An electrolytic cell makes dilute peroxide from tap water. It is a stack, 70 x 120 mm in plan, pressed between two metal plates. This part is the frame in its middle, through which the water flows.
- A resin block, 40 x 84 mm with 6 mm corners, sits in the centre and fills the water space. It is cut to suit the thickness.
- A flat gasket and an electrode lie on each face, with 9 V between the two sides.
- Six insulating sleeves, 6 mm outside, pass through the stack in two rows 56 mm apart, at a pitch of 50 mm. They carry the bolts' load. They reach from metal plate to metal plate and are cut 9 mm longer than this frame is thick, which squeezes the stack's gaskets by 1.6 mm in all.
- Water enters and leaves at the middle of the short ends, through M6 hose fittings with a 7 mm thread.
- 15 ml a minute, up to 0.3 bar, 0.2 % peroxide.
- Fitters should be able to see trapped air.
- 200 a year.

Seeing trapped air and insulating 9 V both point to a clear plastic. Cast acrylic machines cleanly and bears dilute peroxide. It cracks under bolt load, but here the sleeves take that. At 200 a year I mill it, in two set-ups, and drill and tap the ports in a jig. The metal plates hide both faces, so trapped air shows only through the edges, and the cutter leaves those dull. The outer edges and the window's walls are therefore buffed clear; a flame would leave stresses that crack acrylic.

The ports set the thickness: an M6 thread in 12 mm leaves 3 mm on each side. Each is tapped 10 mm deep, and a 5 mm bore runs on through the 18 mm wide end into the window.

The window is 40 × 84 mm with 6 mm corners, so the cutter leaves the shape the resin block has. The long sides are 15 mm wide. The sleeve holes of 6.2 mm leave 4.9 mm between hole and window, an unbroken land for the gasket. Both faces are plain and flat, since the gaskets do all the sealing. Cast sheet of 12 mm can be 1.6 mm out, which is the gaskets' whole squeeze, so I start from 15 mm sheet and mill both faces, to 12 ± 0.1 mm.

The part in build123d (millimetres):

```python
"""Cell body."""

from build123d import *

CELL_W = 70
CELL_H = 120
CELL_BOLTS = (56, 50)
CELL_PLATE_T = 12
CELL_ROOM = (40, 84)
X, Y, Z = Vector(1, 0, 0), Vector(0, 1, 0), Vector(0, 0, 1)
SIDES = (-1, 1)


def at(point, up=Z, x=None):
    return Location(Plane(Vector(point), x_dir=x, z_dir=up))


def rods(d, points, z0, z1, mode=Mode.ADD, plane=Plane.XY):
    """A pattern of round bosses in the piece that is being built."""
    add([Solid.make_cylinder(d / 2, z1 - z0, Plane(plane.from_local_coords((*p, z0)), plane.x_dir, plane.z_dir)) for p in points], mode=mode)


def holes(d, points, z0=-1, z1=1999, plane=Plane.XY):
    rods(d, points, z0, z1, Mode.SUBTRACT, plane)


CELL_HOLES = [(s * CELL_BOLTS[0] / 2, k * CELL_BOLTS[1]) for k in (-1, 0, 1) for s in SIDES]


def cell_outline(hole):
    with BuildSketch() as outline:
        RectangleRounded(CELL_W, CELL_H, 6)
        with Locations(*CELL_HOLES):
            Circle(hole / 2, mode=Mode.SUBTRACT)
    return outline.sketch


CELL_PORTS = [at((0, s * CELL_H / 2, CELL_PLATE_T / 2), s * Y, X) for s in SIDES]
PORT_TAP_DEEP, SLEEVE_HOLE = 10, 6.2  # sleeves from metal plate to metal plate keep the electrodes off the bolts, and the bolts' load off the body

with BuildPart() as body:
    extrude(cell_outline(SLEEVE_HOLE), amount=CELL_PLATE_T)
    with BuildSketch():
        RectangleRounded(*CELL_ROOM, 6)
    extrude(amount=CELL_PLATE_T, mode=Mode.SUBTRACT)
    for port in CELL_PORTS:
        holes(6, [(0, 0)], -PORT_TAP_DEEP, 0, Plane(port))
        holes(5, [(0, 0)], -CELL_H / 2, 0, Plane(port))

result = body.part
```
